Inside a small motor's base, this board joins six winding ends to three leads that the customer solders on from below. Heights run from the floor it is glued to, angles from the lead exit.
- A foot 12.2 mm across, with a flat 5.3 mm from the axis at 0°, stands in the middle of the floor and later carries the stator's stack of sheets.
- A rim of 27.4 mm bore surrounds it, 4.6 mm high. At 0° an opening 10 mm wide and 1.8 mm high runs under the rim to the outside, at 29 mm diameter. Below it the floor is cut away to the same width, from 7 mm off the axis outward.
- The board can only enter from above, and must close that opening without standing out.
- Winding ends: 0.5 mm wire, coming down together at radius 11.5 mm, 4.5° either side of 60°, 180° and 300°. Under each pair the aluminium floor has a pocket 0.6 mm deep, for the solder and the wires' tips.
- The winding is a star: the ends at 64.5°, 184.5° and 304.5°, anticlockwise from above, go to one lead each, and the other three are joined to each other.
- The three leads, 22 AWG, are soldered to the board's underside where the floor is cut away.
- 10,000 a year.

The difficulty is getting a tongue under a rim that the board has to pass from above. I make the ring 25.4 mm across, 1 mm smaller all round than the rim, and draw the bore out by 0.9 mm toward the tongue. The board then goes down 0.9 mm off centre and slides home until its bore meets the foot.

The tongue is 9.8 mm wide, which clocks the board, and ends at 28.8 mm diameter, 0.1 mm inside the body while the board is centred. With the bore hard against the foot it comes flush, which leaves nothing for routing error, so a block held against the outside of the rim has to stop a long tongue there. At 1.6 mm thick it nearly fills the opening and clears the rim by 0.2 mm. A flat across the bore keeps more board behind the tongue, where the customer's leads pull.

Six 0.9 mm holes take the 0.5 mm wires with room for all of them to find their way at once. The board is FR4, etched and routed, so this outline needs no tool of its own. The tongue's corners are rounded to 0.5 mm.

The part in CadQuery (millimetres):

```python
"""Terminal board."""

import math

import cadquery as cq

BODY_D = 29
EDGE = 0.1
RIM_BORE = 27.4
FOOT_D = 12.2  # centres the board and carries the stack
TUBE_FLAT = 5.3  # clocks the stack
NOTCH_W = 10
PHASES = 3
PHASE_TURN = 60  # first tooth of the first phase, from the notch
JOINT_R = 11.5  # the ends enter the board here, where a soldering tip reaches them between stack and rim
START_TURN, FINISH_TURN = 4.5, 235.5  # from the first tooth
BOARD_T = 1.6
BOARD_PLAY = 0.1
TONGUE_D, TONGUE_W = BODY_D - 2 * BOARD_PLAY, NOTCH_W - 2 * BOARD_PLAY
BOARD_SLIDE = 0.9
BOARD_D = RIM_BORE - 2 * (BOARD_SLIDE + BOARD_PLAY)
BOARD_BORE = FOOT_D + 2 * BOARD_PLAY
BOARD_CORNER = 0.5
WIRE_HOLE = 0.9  # plated; wide, so that all six ends find their holes as the stator comes down


def polar(r, angle):
    return r * math.cos(math.radians(angle)), r * math.sin(math.radians(angle))


PHASE_TURNS = [PHASE_TURN + k * 360 / PHASES for k in range(PHASES)]
STARTS, FINISHES = ([polar(JOINT_R, turn + angle) for turn in PHASE_TURNS] for angle in (START_TURN, FINISH_TURN))


def board_blank():
    flat = TUBE_FLAT + BOARD_PLAY + BOARD_SLIDE
    # Tongue, which fills the opening under the rim and clocks the board
    tongue_x = math.sqrt((TONGUE_D / 2) ** 2 - (TONGUE_W / 2) ** 2)
    tongue = (
        cq.Workplane("XY")
        .moveTo(0, -TONGUE_W / 2)
        .lineTo(tongue_x, -TONGUE_W / 2)
        .threePointArc((TONGUE_D / 2, 0), (tongue_x, TONGUE_W / 2))
        .lineTo(0, TONGUE_W / 2)
        .close()
        .extrude(BOARD_T)
    )
    # Ring
    ring = cq.Workplane("XY").circle(BOARD_D / 2).extrude(BOARD_T)
    # Bore, drawn out toward the tongue; its far end stops on the foot
    bore = (
        cq.Workplane("XY")
        .center(BOARD_SLIDE / 2, 0)
        .slot2D(BOARD_SLIDE + BOARD_BORE, BOARD_BORE)
        .extrude(BOARD_T)
    )
    stop = cq.Workplane("XY", origin=(flat, 0, 0)).box(
        BOARD_BORE / 2 - TUBE_FLAT, BOARD_BORE, BOARD_T, centered=(False, True, False)
    )
    return (
        ring.union(tongue)
        .cut(bore)
        .union(stop)
        .edges("|Z")
        .filter(lambda e: e.Center().x > flat - EDGE)
        .fillet(BOARD_CORNER)
    )


# Holes for the winding's six ends
result = (
    board_blank()
    .faces(">Z")
    .workplane(origin=(0, 0, 0))
    .pushPoints(STARTS + FINISHES)
    .hole(WIRE_HOLE)
)
```
